Design the mount that joins a wheel gearmotor to the side wall of a robotic mower's plastic tub. The datum is the gearbox axis, with x along the mower, to the right as seen from outside, and y up.

- Gearbox, on the inner side: 42 mm round, with a 25 mm pilot 2 mm high and four M4 threads on a 35 mm circle. With its motor it weighs 1 kg.
- Tub: four bosses for 4.2 mm screws at x ±28, y ±20. An O-ring lies round the gearbox in a groove 46 mm across, open toward your part, which must close it.
- Axle housing, flat on the outer side: two 4.96 mm pegs at (−28, 8) and (28, −8) centre it. The tub screws pass through it too. Round its edge a lip, 72.8 × 56.8 mm inside with 7.4 mm corners, reaches 3 mm inward over the edge of your part.

The wheel's torque peaks at 15 N m, either way. The opening in the tub's outer wall is 82 mm wide and ends 32 mm above the axis. Expect splashes. Yearly need: 20,000.

The part has to hold gearbox and axle housing on one axis while 15 N m tries to twist them. The four gearbox screws, 17.5 mm out, each carry 15,000 / (4 × 17.5) = 214 N. Plastic would creep under such screws, so the plate is 4 mm galvanised steel, stamped in one piece.

Two features set the alignment: a 25.1 mm hole for the pilot and two 5 mm holes for the housing's pegs. The tub screws get 4.8 mm holes, because they only clamp.

The housing must lie flat on the outer face, so the M4 screws are countersunk. Their holes are drilled and countersunk after stamping: only 2.7 mm of steel parts them from the pilot hole, less than the plate's thickness, and punching them could distort it. The countersinks are 9.2 mm wide and 2.35 mm deep, which leaves 1.65 mm of steel under the heads.

The outline is 72 × 56 mm. Its half height of 28 mm covers the O-ring groove, which ends 23 mm from the axis, and its length takes in the outer screws. Inside the housing's lip it has 0.4 mm of play all round.

The part in FreeCAD (millimetres):

```python
"""Motor plate."""

import math
import FreeCAD as App
import Part
from FreeCAD import Vector

PLATE_L, PLATE_W, PLATE_T, PLATE_R = 72, 56, 4, 7
PLATE_HOLE, GEARBOX_HOLE, COUNTERSINK_D = 4.8, 4.5, 9.2
DRIVE_SCREWS = [(x, y) for x in (-28, 28) for y in (-20, 20)]
DOWELS, DOWEL_D = [(-28, 8), (28, -8)], 5  # they centre the axle housing on the plate
GEARBOX_PILOT = 25
GEARBOX_PCD = 35


def polar(r, angle):
    return r * math.cos(math.radians(angle)), r * math.sin(math.radians(angle))


def circle_of(diameter, count, start=0):
    return [polar(diameter / 2, start + 360 * k / count) for k in range(count)]


def gearbox_screws():
    return circle_of(GEARBOX_PCD, 4)


def hole(x, y, radius):
    return Part.makeCylinder(radius, PLATE_T + 2, Vector(x, y, -PLATE_T - 1))


plate = Part.makeBox(PLATE_L, PLATE_W, PLATE_T, Vector(-PLATE_L / 2, -PLATE_W / 2, -PLATE_T))
corners = [e for e in plate.Edges if e.BoundBox.ZLength > PLATE_T / 2]
plate = plate.makeFillet(PLATE_R, corners)

holes = [hole(0, 0, GEARBOX_PILOT / 2 + 0.05)]
holes += [hole(x, y, PLATE_HOLE / 2) for x, y in DRIVE_SCREWS]
holes += [hole(x, y, DOWEL_D / 2) for x, y in DOWELS]

sink = (COUNTERSINK_D - GEARBOX_HOLE) / 2  # depth of a 90 degree countersink
for x, y in gearbox_screws():
    holes.append(hole(x, y, GEARBOX_HOLE / 2))
    holes.append(Part.makeCone(GEARBOX_HOLE / 2, COUNTERSINK_D / 2, sink, Vector(x, y, -sink)))

result = plate.cut(holes).removeSplitter()
Part.show(result)
```
